A busway tap-off box has an end wall of 1.5 mm sheet that carries two hinge tabs for the cover, and it needs a part inside that takes the push on those tabs to the box's long walls. Measured from the end wall's outer face and the box's centre plane, the tabs sit 99 mm to each side, the long walls' inner faces are 307 apart, and the end wall's own flanges (1.5 thick, 1.5 inside radius) lie against them for the first 18 mm. Forcing the open cover pushes each tab inward with about 120 N; the part also carries an M6 earth stud with a 16 mm washer, centred 19 from the outer face, and we build 2,000 boxes a year for dry indoor use.

Both pushes run square to the end wall, which is weak in that direction, so the brace is a flat plate lying level behind it and loaded edge-on. It is laser-cut from 2.5 mm DC01, needs no bend, and is welded to the end and the long walls before powder coating, with the earth seat masked.

Each push acts 152 - 99 = 53 mm from the flange. Over a depth of 28.5 mm that gives 120 x 53 / (2.5 x 28.5² / 6) = 19 MPa.

The first 16.5 mm is 304 wide and fits between the end wall's flanges. Beyond them the plate widens to 307, so it reaches the long walls themselves and can be welded there. Chamfers of 2 mm clear the bends in the end wall's corners. The plate ends 30 mm from the outer face, which leaves 3 mm beyond the earth washer.

The model, in CadQuery:

```python
"""Hinge brace. Carries the push on the hinge tabs to the long walls"""

import cadquery as cq

SHEET = 1.5
STRAP = 2.5
RELIEF = 2  # chamfer that clears the bend in each corner of the end wall
BOX_W = 310
END_FLANGE = 18
BRACE_W = 30

tongue = (
    cq.Workplane("XY", origin=(SHEET, 0, 0))
    .rect(END_FLANGE - SHEET, BOX_W - 4 * SHEET, centered=(False, True))
    .extrude(-STRAP)
    .edges("|Z and <X")
    .chamfer(RELIEF)
)

strip = (
    cq.Workplane("XY", origin=(END_FLANGE, 0, 0))
    .rect(BRACE_W - END_FLANGE, BOX_W - 2 * SHEET, centered=(False, True))
    .extrude(-STRAP)
)

brace = tongue.union(strip)

result = brace
```
